We need a rest for the customer's parts tray on a robot's deck. Two rests share the tray, and we build 200 a year.

Take the point on the deck midway between the two fixing threads as zero. The threads are M5, 70 mm apart along x, through a 15 mm aluminium deck. The tray's underside lies 22 mm above the deck. A rib under the tray, 9 mm thick and 11 mm deep, crosses the rest along y at x = −22 and must drop in from above without jamming. Nothing may stand above the tray's underside.

Each rest carries 1,100 N downward, and about 200 N sideways from the rib when the robot turns. The tray is painted and is set down many times a shift, so it mustn't get scratched. Indoors, with some coolant mist.

The tray must slide in without scratches and coolant mustn't matter, so I mill the rest from acetal. Two hundred a year don't pay for a mould.

The block is 106 × 40 × 22 mm. Its top carries 1,100 N at about 0.3 MPa, so strength doesn't set the size; a long, steady seat does. A notch 10 mm wide and 12 mm deep runs right across at x = −22, which leaves the rib 0.5 mm a side and 1 mm below. At 200 N the rib presses on the notch's flank with 0.5 MPa.

If the notch's mouth were square, a rib that comes down more than 0.5 mm off would land on an edge and could scrape its paint. So both top edges of the notch have a chamfer of 1 mm at 45°, which catches a rib up to 1.5 mm off, and the other top edges, the counterbores' too, one of 0.5 mm. The flank then bears on 10 mm of the rib's depth, at 0.5 MPa, and the wall beside the counterbore thins to 1.5 mm at its very top.

Two 5.5 mm holes, 70 mm apart, have 10 mm counterbores that go down to 8 mm above the deck. The screw heads then lie well below the tray, and below the chamfers 3 mm of wall remains between counterbore and notch. A foot 3 mm thick stands out 2.5 mm all round.

The part in FreeCAD (millimetres):

```python
"""Deck fixture."""

import FreeCAD as App
import Part
from FreeCAD import Vector

FIXTURE = (106, 40, 22)
FIXTURE_R = 3
FIXTURE_NOTCH = (-22, 10, 12)
FIXTURE_FOOT = 3
FOOT_RIM = 2.5
FIXTURE_LEAD, FIXTURE_BREAK = 1, 0.5  # chamfers: at the notch's mouth, and on the other top edges
CLEAR = {2: 2.4, 3: 3.4, 4: 4.5, 5: 5.5, 6: 6.6, 8: 9, 10: 11}


def block(x0, x1, y0, y1, z0, z1, radius=0):
    box = Part.makeBox(x1 - x0, y1 - y0, z1 - z0, Vector(x0, y0, z0))
    if not radius:
        return box
    middle = (z0 + z1) / 2
    return box.makeFillet(radius, [e for e in box.Edges if abs(e.CenterOfMass.z - middle) < 0.01])


def hole(d, depth, above=1):
    return Part.makeCylinder(d / 2, depth + above, Vector(0, 0, -depth))


FIXTURE_SEATS = [Vector(x, 0, 8) for x in (-35, 35)]


def fixture(size, radius, xs, seats):
    """Blocks in a row on a thin foot."""
    w, l, h = size
    foot = block(xs[0] - w / 2 - FOOT_RIM, xs[-1] + w / 2 + FOOT_RIM, -l / 2 - FOOT_RIM, l / 2 + FOOT_RIM, 0, FIXTURE_FOOT, radius)
    part = foot.multiFuse([block(x - w / 2, x + w / 2, -l / 2, l / 2, 0, h, radius) for x in xs]).removeSplitter()
    for seat in seats:
        part = part.cut(hole(CLEAR[5], h).translated(seat))
        part = part.cut(hole(10, 0, h).translated(seat))
    return part.makeChamfer(FIXTURE_BREAK, [e for e in part.Edges if e.CenterOfMass.z > h - 0.01])


(x, width, depth), (w, l, h) = FIXTURE_NOTCH, FIXTURE
part = fixture(FIXTURE, FIXTURE_R, [0], FIXTURE_SEATS)
part = part.cut(block(x - width / 2, x + width / 2, -l, l, h - depth, h))
# A block that stands on its edge in the notch cuts the lead-in for the rib
lead = block(0, h, -l, l, 0, h).rotated(Vector(0, 0, 0), Vector(0, 1, 0), -45)
part = part.cut(lead.translated(Vector(x, 0, h - width / 2 - FIXTURE_LEAD)))

result = part
Part.show(result)
```
